A vertical rod actuator needs a housing in which a piston slides 100 mm and is kept from turning against 0.22 N·m. From the lower end upward the inside must hold a 4 mm pilot, a 7 mm buffer, 1 mm of overrun, the stroke, 18 mm of piston and nut flange, 1 mm of overrun, a 2 mm buffer, a 3 mm plate and a 22 mm bearing nose. Piston, pilots and nose fit an oblong 30 × 37 mm with 8 mm corners. Both end pieces have M3 screws at 18.5 mm front and back of the axis and 8.5 mm to each side. A plate 22.5 mm behind the axis takes M4 screws 18 mm to each side, at heights 22 and 124 mm. The front needs an M5 breather, an M8 × 1 grease opening and an M4 vent. Clean-room use; 500 a year.

The inside lengths add up: 4 + 7 + 1 + 100 + 18 + 1 + 2 + 3 + 22 = 158 mm, which is the body's length.

It is a hollow 6063 extrusion, 45 mm square. The oblong bore stops the piston turning without a separate key. An extruded bore is not true enough for a close sliding fit, so it is broached through. Chamfers of 0.4 mm at both ends lead the pilots in.

The bore's long side runs across the body, so 7.5 mm of wall is left at front and back and 3.5 to 4 mm at the crowned sides. The thick walls take all the threads. The M4 mounting holes lie behind the bore's rounded corners, where the metal is about 9.7 mm deep, and their drilled depth of 9.2 mm stays inside it. The M4 vent, at height 112 mm, opens into the face on which the piston slides. A sharp edge there would scrape the piston and shed particles, so the vent's inner edge is rounded by 0.3 mm after tapping. The back and both ends are faced to set the actuator square. The sides have a band of fine ribs.

The model, in build123d:

```python
"""Z body. z = 0 is its lower end and +x its front; FRONT and REAR are named for the machine that carries it, so they point the other way round."""

from collections import namedtuple
from build123d import *

FRONT = (-1, 0, 0)
REAR = (1, 0, 0)
RIGHT = (0, 1, 0)
DOWN = (0, 0, -1)
UP = (0, 0, 1)
SIDES = (-1, 1)
PITCH = {2.5: 0.45, 3: 0.5, 4: 0.7, 5: 0.8, 6: 1}
LEAD_IN = 0.4
BODY_W = 45
BODY_L = 158
BODY_MOUNT_Y = 18
BODY_MOUNT_Z = (22, 124)
BODY_PORTS = {"elbow": (11, 136), "plug": (0, 131), "screw": (0, 112)}
RIB_X = (-13, -11, -9, -7, -5)
BORE_SIZE = (30, 37)
BORE_R = 8
VENT_ROUND = 0.3  # of the vent's inner edge, which the piston crosses
BODY_SCREWS = [(a * 18.5, b * 8.5) for a in SIDES for b in SIDES]
Holes = namedtuple("Holes", "name kind d depth into points pitch", defaults=(None,))


def at(point, direction=UP):
    """The place at a point whose z axis has that direction."""
    return Plane(point, z_dir=direction).location


def about(middle, size):
    return (middle - size / 2, middle + size / 2)


def rectangle(x, y, r=0):
    return [(x[0], y[0], r), (x[1], y[0], r), (x[1], y[1], r), (x[0], y[1], r)]


def outline(corners, plane=Plane.XY):
    """A sketch through corners (x, y) or (x, y, radius)."""
    with BuildSketch() as sketch:
        Polygon(*[c[:2] for c in corners], align=None)
        for x, y, *r in corners:
            if r and r[0]:
                fillet(sketch.vertices().sort_by_distance((x, y, 0))[0], r[0])
    return plane * sketch.sketch


def pilot(holes):
    """Diameter and depth of the tap drill."""
    pitch = holes.pitch or PITCH[holes.d]
    return round((holes.d - pitch) * 20) / 20, holes.depth + 2.5 * pitch


def drill(*groups):
    """Kinds: drill, flat (a counterbore), sink (90 degrees), tap, and ream or bore, which have a lead-in."""
    for h in groups:
        profile = [(h.d, 0), (h.d, h.depth)]
        if h.kind == "tap":
            profile += [(pilot(h)[0], h.depth), pilot(h)]
        elif h.kind in ("ream", "bore"):
            profile = [(h.d + 2 * LEAD_IN, 0), (h.d, LEAD_IN), (h.d, h.depth)]
        elif h.kind == "sink":
            profile = [(h.d, 0), (h.d - 2 * h.depth, h.depth)]
        tool = Solid.revolve(Face(Wire.make_polygon([(0, 0, 0), *[(d / 2, 0, z) for d, z in profile], (0, 0, profile[-1][1])])), 360, Axis.Z)
        add([at(p, h.into) * tool for p in h.points], mode=Mode.SUBTRACT)


def crowned(x, half, ribs=False):
    """The body's outline: its sides are crowned and, with ribs, have a band of fine ribs."""
    grooves = [p for rib in RIB_X for p in ((rib - 0.5, half), (rib, half - 0.3), (rib + 0.5, half))] if ribs else []
    side = [(x[0], half - 1, 1), (RIB_X[0] - 1.5, half), *grooves, (RIB_X[-1] + 1.5, half), (x[1], half - 1.2, 1)]
    return [(a, -b, *r) for a, b, *r in side] + side[::-1]


def bore_outline(more=0):
    return rectangle(about(0, BORE_SIZE[0] + 2 * more), about(0, BORE_SIZE[1] + 2 * more), BORE_R + more)


BODY_OUTLINE = crowned(about(0, BODY_W), BODY_W / 2, ribs=True)
BODY_HOLES = [
    *[Holes("end", "tap", 3, 11, into, [(x, y, z) for x, y in BODY_SCREWS]) for z, into in ((0, UP), (BODY_L, DOWN))],
    Holes("mounting", "tap", 4, 7.4, REAR, [(-BODY_W / 2, side * BODY_MOUNT_Y, z) for side in SIDES for z in BODY_MOUNT_Z]),
    Holes("breather", "tap", 5, 11, FRONT, [(BODY_W / 2, *BODY_PORTS["elbow"])]),
    Holes("grease plug", "tap", 8, 10, FRONT, [(BODY_W / 2, *BODY_PORTS["plug"])], 1),
    Holes("vent screw", "tap", 4, 9, FRONT, [(BODY_W / 2, *BODY_PORTS["screw"])]),
    Holes("side mark", "drill", 2.5, 1.5, RIGHT, [(1, -BODY_W / 2, 90)])]

with BuildPart() as body:
    extrude(outline(BODY_OUTLINE), BODY_L)
    extrude(outline(bore_outline()), BODY_L, mode=Mode.SUBTRACT)
    chamfer([edge for end in body.faces().filter_by(Axis.Z) for edge in end.inner_wires()[0].edges()], LEAD_IN)
    drill(*BODY_HOLES)
    fillet(body.edges().filter_by(GeomType.CIRCLE).sort_by_distance((BORE_SIZE[0] / 2, *BODY_PORTS["screw"]))[0], VENT_ROUND)

result = body.part
```
